- Joins a robot's forearm tube to the housing of its first wrist joint.
- Datum: the shoulder inside the housing's neck; z toward the forearm.
- Neck: bore 69, outside 75, ends at z 9. Eight M3 x 8 countersunk screws enter radially at z 4.8, the first at 22.5°. A slot at 0° takes a 3 mm clocking pin at z 6.8. An O-ring of 1 mm cord lies in the corner at the shoulder.
- A rubber band, 9.8 mm wide, covers the screws and needs a shoulder on the forearm's side. The housing's branch is 77 mm across.
- Forearm tube: 78 mm outside, bored 73 mm for 23 mm; its end stands at z 13. It is aluminium.
- Load: about 17 N m of twist or bending at rest, twice that in motion.
- Wires with their plugs pass through. Splashed with drinks and cleaner.
- One per arm, 1,000 a year.

One end must come apart and the other never does, so one is screwed and one is bonded.

The screwed end is a 68.94 mm rim with a 6 mm wall. Eight M3 threads go right through it, and so does the pin's hole. A chamfer of 1.4 mm at its end leaves room for the O-ring.

A flange of 78 mm, from z 10 to 13, matches the tube outside. It shuts the rubber band in, and the tube stops against it.

The bonded end is a spigot 72.88 mm across and 22 mm long, which leaves 0.06 mm all round for adhesive. At 35 N m of twist the bond sees 35,000 / (2π x 36.4² x 22) = 0.19 MPa, so length is there for alignment more than strength.

It is turned from 6061 tube, as the middle is open anyway: 57 mm clear at the narrowest, enough for the plugs. Holes are drilled in a jig. The part stays bare, unlike its painted neighbours: the neck leaves it 0.03 mm all round, less than a usual coat of 0.05 mm, and the adhesive must grip metal, not paint. The flange shows as a bare ring 3 mm wide, which an alkaline cleaner would stain and etch. So its edge must still be painted, with all the rest masked.

The part in build123d (millimetres):

```python
"""Wrist socket. Joins the forearm's tube to wrist 1."""

from math import cos, radians, sin
from types import SimpleNamespace
from build123d import *

NECK_PLAY = 0.06
BOND = 0.06
BAND = 10
NECK_SCREW_Z = 4.8
NECK_CHAMFER = 1.4
SHOULDER_W = 5
NECK_PIN_Z = 6.8
DOWEL_D = 3
LIP = 0.8
BOARD_T = 1.6
MAGNET_T = 2
AIR_GAP = 0.5
HEAD_T = 1
ENCODER_HUB_L = 5
STAR_GAP = 4.4
STAR_T = 1.5
NUT_T = 2
WASHER_T = 0.5
NOTCH_W = 3
NOTCH_DEPTH = 1.2
PIN_R = 29


def polar(radius, angle):
    return radius * cos(radians(angle)), radius * sin(radians(angle))


def joint_sizes(**given):
    """A joint's sizes. z runs along its axis to the output and x along the branch, from where the two axes cross."""
    j = SimpleNamespace(**given)
    j.r, j.branch_r = j.d / 2, j.d / 2 - 0.5
    j.face = j.nose + BAND  # of the output flange
    j.throat = j.seat - 2 * SHOULDER_W
    j.web = j.nose - j.web_t  # back of the housing's front wall
    j.roller_top = j.web + 1.5
    j.roller_z = j.roller_top - j.roller[2]
    j.hub_top = j.roller_top - j.flange_pilot - 0.2  # short of the flange, so that the screws clamp the bearing's ring
    j.collar_z = j.roller_z - j.collar_t
    j.boss_z = j.collar_z + 1  # output face of the flexspline
    j.gear_z = j.boss_z - j.cup_l  # motor side of the circular spline
    j.split = j.gear_z + j.spline_pilot  # where the two carriers meet
    j.spline_top, j.cup_room = j.gear_z + j.spline_w, j.cup_d / 2 + 1.5
    j.ledge_top, j.land_z = j.spline_top + 2 * j.spline_screw[0], j.collar_z - 1  # the bearing carrier is hollowed between these
    j.heads_r, j.heads_z = j.spline_d / 2 - 0.15, j.gear_z - j.spline_screw[0] - 0.5  # the groove for the spline screws' heads
    j.shaft_top = j.spline_top + 6.5
    j.key_z = (j.gear_z + j.shaft_top) / 2
    j.front_z = j.gear_z - j.input_seal[2] - 1 - j.ball[2]  # back of the front bearing
    j.rotor_top = j.front_z - 1.5
    j.stack_top = j.rotor_top - 2
    j.stack_z = j.stack_top - j.stack
    j.floor = j.stack_top + j.winding + 1  # of the motor's room
    j.rear_top = j.stack_z - 3  # front of the rear bearing
    j.plate_z = j.stack_z - j.winding - 1  # rear face of the motor carrier
    j.tail_z = j.rear_top - j.ball[2]
    j.lip_z = j.tail_z - 1  # back of the lip that holds the rear bearing
    j.back_z = j.lip_z - j.nut_well  # back of the rear plate
    j.star_z = j.back_z - STAR_GAP - STAR_T
    j.washer_z = j.star_z + STAR_T
    j.nut_z = j.washer_z + WASHER_T + j.discs * j.disc[2] + j.cone
    j.thread_z, j.thread_top = j.washer_z + 0.2, j.nut_z + NUT_T + 0.4  # of the brake hub
    j.notch_r = (j.hub_d + NOTCH_W) / 2 - NOTCH_DEPTH
    j.tail_ball_z = j.lip_z - 7  # back of the cable tube's bearing
    j.shaft_z = j.tail_ball_z + j.tail_ball[2] + 0.2
    j.board_z = j.back_z - j.board_pillar
    j.board_top = j.board_z - BOARD_T
    j.magnet_z = j.board_z + HEAD_T + AIR_GAP  # face of the motor's encoder ring
    j.ring_z = j.board_top - HEAD_T - AIR_GAP - MAGNET_T  # back of the output's encoder ring
    j.encoder_z = j.ring_z - ENCODER_HUB_L
    j.tube_z, j.tube_top = j.encoder_z + LIP, j.hub_top - LIP
    j.boss_foot = j.back_z - j.cap_pillar  # where the cap's bosses stand on the pillars
    j.cap_seat = j.boss_foot - 2.2
    j.end_d, j.nut_d = j.ball[0] - 1, j.hub_d + 7
    j.groove_w = j.circlip[1] + 0.1
    j.shaft_end = j.shaft_top + j.groove_w + 1.2 + j.tube_seal[2]
    j.pillars = [polar(j.pillar_r, a) for a in j.pillar_angles]
    j.posts = [polar(j.post_r, a) for a in j.post_angles]  # the board's pillars, as the board sees them
    j.dowel = polar(j.tie_r, 180 - 180 / j.ties)
    j.drive_pins = [polar(j.drive_r, a) for a in j.drive_angles]
    j.flange_screws = [polar(j.flange_r, a) for a in [(k + 0.5) * 360 / j.bolts for k in range(j.bolts)] if a not in j.drive_angles]
    j.port = Plane((j.branch, 0, 0), x_dir=(0, 0, 1), z_dir=(1, 0, 0)).location
    j.plug = Pos(j.branch - 3.5, 0, -j.branch_r) * Rot(180, 0, 0)
    j.brake = Rot(0, 0, j.brake_angle) * Pos(PIN_R, 0, j.back_z) * Rot(180, 0, 0)
    j.board = Pos(0, 0, j.board_z) * Rot(180, 0, 0)
    return j


SMALL = joint_sizes(
    name="Small", d=78, nose=41, branch=47, seam=41, cap=63, blend=2, bead_w=6.5, cap_edge=3.5, plain=9, plug_m=3,
    pillar_r=32, pillar_angles=(60, 180, 300), pillar_m=2.5,
    wall=3, cap_wall=2, web_t=6.5, neck_d=75, seat=69, necks=8, neck_screw=(3, 8), dish=4, flange_root=0,
    roller=(30, 55, 10), output_seal=(37, 47, 4), collar_t=2, tube=(12, 10), tube_seal=(12, 16, 3), tail_ball=(12, 18, 4),
    bolts=6, flange_r=11, flange_screw=(4, 20), boss_r=10, boss_screw=(4, 10),
    flange_pilot=3, drive_pin=(3, 12, 5), pin_play=0, drive_r=11, drive_angles=(90, 270), key=(2, 8, 1.2),
    gear=17, spline_d=60, spline_w=6.5, spline_pilot=3.5, spline_r=27, splines=12, spline_screw=(3, 12),
    cup_d=43.2, cup_l=28, boss_d=27.2, boss_t=3.5, carrier_d=70, tie_r=32.5, ties=8, tie_screw=(3, 45), front_t=10,
    stator_d=50, gap_d=35, rotor_bore=26, stack=8, winding=4, rim=1.6, ball=(20, 27, 4), input_seal=(20, 25, 3),
    flat=28, brake_angle=120, bracket_screw=(3, 20), board_r=35.3, board_pillar=11, cap_pillar=27, stud=8, nut_well=0,
    post_r=31.5, post_angles=(125, 197, 322, 38), bundle=3,
    hub_d=25, disc=(25.5, 39.6, 0.5), discs=1, cone=0.5, circlip=(18, 1.2, 2.5, 3.9), bush=(9, 14, 0.5), rotor_holes=0,
    plugs={"J1": (1, -21.5), "J2": (-22.3, -4.5), "J3": (22.5, 5), "J4": (6.5, -29), "J6": (22.5, -9.5), "J7": (-29.2, 8.5)},
    power={"J1": (2, 0), "J2": (2, 90)}, plug_h=10)
FORE_TUBE_D = 78
TUBE_WALL = 3
SPIGOT_L = 22
WRIST_SOCKET_L = 13
DOWN = (Align.CENTER, Align.CENTER, Align.MAX)


def half_section(*corners):
    """Half the section of a round piece, from (radius, z) corners; a third number chamfers that corner."""
    points = []
    for k, (r, z, *size) in enumerate(corners):
        here = Vector(r, z)
        beside = (corners[k - 1], corners[(k + 1) % len(corners)])
        points += [here + (Vector(*b[:2]) - here).normalized() * size[0] for b in beside] if size else [here]
    with BuildSketch(Plane.XZ) as section:
        with BuildLine():
            Polyline(*points, close=True)
        make_face()
    return section.sketch


def circle_of(radius, count, z=0, stagger=0):
    """Places on a bolt circle; stagger turns them by that share of a step."""
    return [Rot(0, 0, (k + stagger) * 360 / count) * Pos(radius, 0, z) for k in range(count)]


def radial(j, radius, z=NECK_SCREW_Z):
    """Places round a neck, looking outward."""
    return [place * Rot(0, 90, 0) for place in circle_of(radius, j.necks, z, 0.5)]


def neck_pin(j, z=NECK_PIN_Z):
    """The place of the pin that clocks a neck, looking outward."""
    return Pos((j.seat - NECK_PLAY) / 2, 0, z) * Rot(0, 90, 0)


def drilled(places, d, depth):
    with Locations(*places):
        Cylinder(d / 2, depth, align=DOWN, mode=Mode.SUBTRACT)


def spigot_radius(tube_d):
    return (tube_d - 2 * TUBE_WALL + 1 - 2 * BOND) / 2


j, spigot, end = SMALL, spigot_radius(FORE_TUBE_D), WRIST_SOCKET_L + SPIGOT_L
rim = (j.seat - NECK_PLAY) / 2
with BuildPart() as socket:
    revolve(half_section((rim - 6, 0, 1), (rim, 0, NECK_CHAMFER), (rim, BAND), (FORE_TUBE_D / 2, BAND), (FORE_TUBE_D / 2, WRIST_SOCKET_L),
                         (spigot, WRIST_SOCKET_L), (spigot, end, 0.6), (spigot - 3, end, 1), (spigot - 3, 18), (rim - 6, BAND)))
    drilled(radial(j, rim), j.neck_screw[0], 7)
    drilled([neck_pin(j)], DOWEL_D, 7)

result = socket.part
```
